A tension spring opens the breaker. Its fixed end hangs on two long M6 screws, and this post takes the pull of those screws into the mechanism's side plates. The screws also set the spring's force, so they must be easy to turn and must keep their setting through 10,000 shocks.

Positions are from the middle between the plates. The inner faces are 33 mm to each side, the plates 4 mm thick, with a 12 mm hole for the post in each. Other bars already hold the plates together. The screws run parallel, square to the post, 22 mm left and right of the middle. Their round heads are 10 mm across.

The spring pulls with up to 665 N at its tightest setting. Its line tilts by a little over 1° as the breaker moves, and the screws should follow it without bending.

The place is inside a closed box with some dew. One per breaker, 600 a year.

The screws stay straight only if the post can turn with the spring's line. It therefore lies loose in the plates on two 11.94 mm spigots, without any screws in its ends. The shoulders of its 65.6 mm middle keep it in place between the plates, with 0.2 mm of play at each. A middle of 66 mm would fill the whole space between them, and the plates could then pinch the post and stop it from turning.

I turn it from C45, 15.94 mm thick, and mill two flats 12 mm apart. Each flat is 10.5 mm wide, just enough for the 10 mm screw heads. The heads bear on one flat, and a thin nut on the other locks each screw at its setting. Two 6.6 mm holes pass through the flats, 22 mm from the middle.

The holes are the weak sections. Each screw pulls with 333 N, about 13 mm from the middle of its plate, which gives 4.3 N m. With hole and flats taken off, that makes about 30 MPa, far below what C45 bears.

A zinc coat guards it against dew.

The part in CadQuery (millimetres):

```python
"""Spring post."""

import cadquery as cq

RUN = 0.06  # taken off a shaft that turns
END_PLAY = 0.2  # between each shoulder and its plate, so that the post can turn
CLEAR = {3: 3.4, 4: 4.5, 5: 5.5, 6: 6.6, 8: 9, 10: 11, 12: 13.5}
PLATE_X = 33
PLATE_T = 4
PLATE_OUT = PLATE_X + PLATE_T
DRAW_XS = (-22, 22)
POST_FLATS = 12
SPACER_D = 16

BAR_TIP = PLATE_OUT - 0.5


def spring_post_blank():
    ends = (
        cq.Workplane("XY")
        .circle((12 - RUN) / 2)
        .extrude(BAR_TIP, both=True)
        .edges("<Z or >Z")
        .chamfer(0.5)
    )
    return cq.Workplane("XY").circle((SPACER_D - RUN) / 2).extrude(PLATE_X - END_PLAY, both=True).union(ends)


def cross_holes(d, zs):
    """Holes along y, across the axis z."""
    return cq.Workplane("XZ").pushPoints([(0, z) for z in zs]).circle(d / 2).extrude(100, both=True)


post = (
    spring_post_blank()
    .intersect(cq.Workplane("XY").box(50, POST_FLATS, 2 * PLATE_OUT))
    .cut(cross_holes(CLEAR[6], DRAW_XS))
)

result = post
```
